- One half of the U-shaped bracket that hangs a paver clamp on a mini excavator's boom. The other half is its mirror image and is welded to it on the centre line.
- Datum: centre of the flat flange below, which is bolted on with M10 bolts. This half takes two, 69 mm from the centre line and 32 mm fore and aft.
- Boom and bucket link need 236 mm between the bracket's upright walls.
- Two 35 mm pins cross it: one 134 mm above the datum, the other 302 mm above and 64 mm aft. Spacer tubes, 48.3 mm across, are welded inside round the lower one.
- A 6 mm plate with hose couplings closes the aft edge, 50 mm from centre, up to 95 mm above the datum.
- Hanging load 6.5 kN, shared by both walls, with jerks.
- Outdoors, banged against buckets. 200 a year.

Each half is one L: a floor that runs to the centre line and a wall that rises to the pins. With a single fold, the tall wall never has to pass the brake's ram, as it would in a complete U. The halves meet in one straight weld across the floor.

The floor governs the thickness. Each wall lifts 3.3 kN, 54 mm outside the bolts, which makes 176 Nm. In 10 mm S355, 100 mm wide less two 11 mm holes, that is 135 MPa, before the coupling plate helps. In 8 mm it would be 210 MPa, too close once the load jerks.

The inside bend radius is 20 mm. The wall follows the pins, with a 50 mm radius round the lower and 42 mm round the upper, so at least 24 mm of metal surrounds each 35.5 mm hole. The laser cuts every hole before folding. The finish is black powder coat.

CAD program (build123d, mm):

```python
"""Far hanger. The origin lies 66 mm below the datum, which is the flange's top face; X points forward, Y out to the wall, Z up."""

import math
from build123d import *

THICK = 8
HEAVY = 10
CLEAR = {6: 6.6, 8: 9, 10: 11, 12: 13.5, 16: 17}  # clearance holes
FORK_TOP = 58
FORK_BOLTS = (32, 69)
HANGER_Z, HANGER_GAP, HANGER_W, HANGER_BEND_R = FORK_TOP + THICK, 236, 100, 20
BOOM_PINS = [(0, 200), (-64, 368)]
BOOM_HOLE = 35.5


def rounded(*corners):
    """A polygon; a third number rounds that corner."""
    with BuildSketch() as shape:
        Polygon(*[c[:2] for c in corners], align=None)
        for x, y, r in (c for c in corners if len(c) > 2):
            fillet(shape.vertices().sort_by_distance((x, y))[0], r)
    return shape.sketch


def lever(*bosses):
    """The outline that runs anticlockwise round bosses (x, y, radius); radius 0 is a corner."""
    turns = [math.atan2(b[1] - a[1], b[0] - a[0]) - math.acos((a[2] - b[2]) / math.dist(a[:2], b[:2])) for a, b in zip(bosses, bosses[1:] + bosses[:1])]
    on = lambda boss, turn: (boss[0] + boss[2] * math.cos(turn), boss[1] + boss[2] * math.sin(turn))
    with BuildSketch() as shape:
        with BuildLine():
            for k, boss in enumerate(bosses):
                if boss[2]:
                    ThreePointArc(on(boss, turns[k - 1]), on(boss, turns[k - 1] + (turns[k] - turns[k - 1]) % math.tau / 2), on(boss, turns[k]))
                Line(on(boss, turns[k]), on(bosses[(k + 1) % len(bosses)], turns[k]))
        make_face()
    return shape.sketch


def folded(line, t, r):
    """The section of a sheet t thick, folded along its middle line with inside radius r."""
    line = [Vector(p) for p in line]
    ways = [(b - a).normalized() for a, b in zip(line, line[1:])]
    faces = []
    for side in (1, -1):
        face = []
        for k, point in enumerate(line):
            before, after = ways[max(k - 1, 0)], ways[min(k, len(ways) - 1)]
            corner = point + Vector(0, 0, side).cross(before + after) * (t / 2 / (1 + before.dot(after)))
            face.append((corner.X, corner.Y, r + t * (before.cross(after).Z * side < 0))[:3 if 0 < k < len(ways) else 2])
        faces += face[::side]
    return rounded(*faces)


def discs(d, *centres):
    with BuildSketch() as shape:
        with Locations(*centres or [(0, 0)]):
            Circle(d / 2)
    return shape.sketch


Y = Vector(0, 1, 0)
FORK_BOLT_PLACES = [(i * FORK_BOLTS[0], j * FORK_BOLTS[1]) for j in (-1, 1) for i in (-1, 1)]

floor, wall, r, (pin, stay) = HANGER_Z + HEAVY / 2, (HANGER_GAP + HEAVY) / 2, HANGER_W / 2, BOOM_PINS
with BuildPart() as half:
    extrude(Plane.YZ * folded([(0, floor), (wall, floor), (wall, stay[1] + r)], HEAVY, HANGER_BEND_R), 3 * r, both=True)
    with BuildSketch(Plane.XZ):
        add(lever((-r, HANGER_Z - 1, 0), (r, HANGER_Z - 1, 0), (*pin, r), (*stay, r - 8), (-r, pin[1] - 16, 0)))
        add(discs(BOOM_HOLE, pin, stay), mode=Mode.SUBTRACT)
    extrude(amount=HANGER_GAP, dir=Y, mode=Mode.INTERSECT)
    extrude(discs(CLEAR[10], *FORK_BOLT_PLACES[2:]), HANGER_Z + 2 * HEAVY, mode=Mode.SUBTRACT)

result = half.part
```
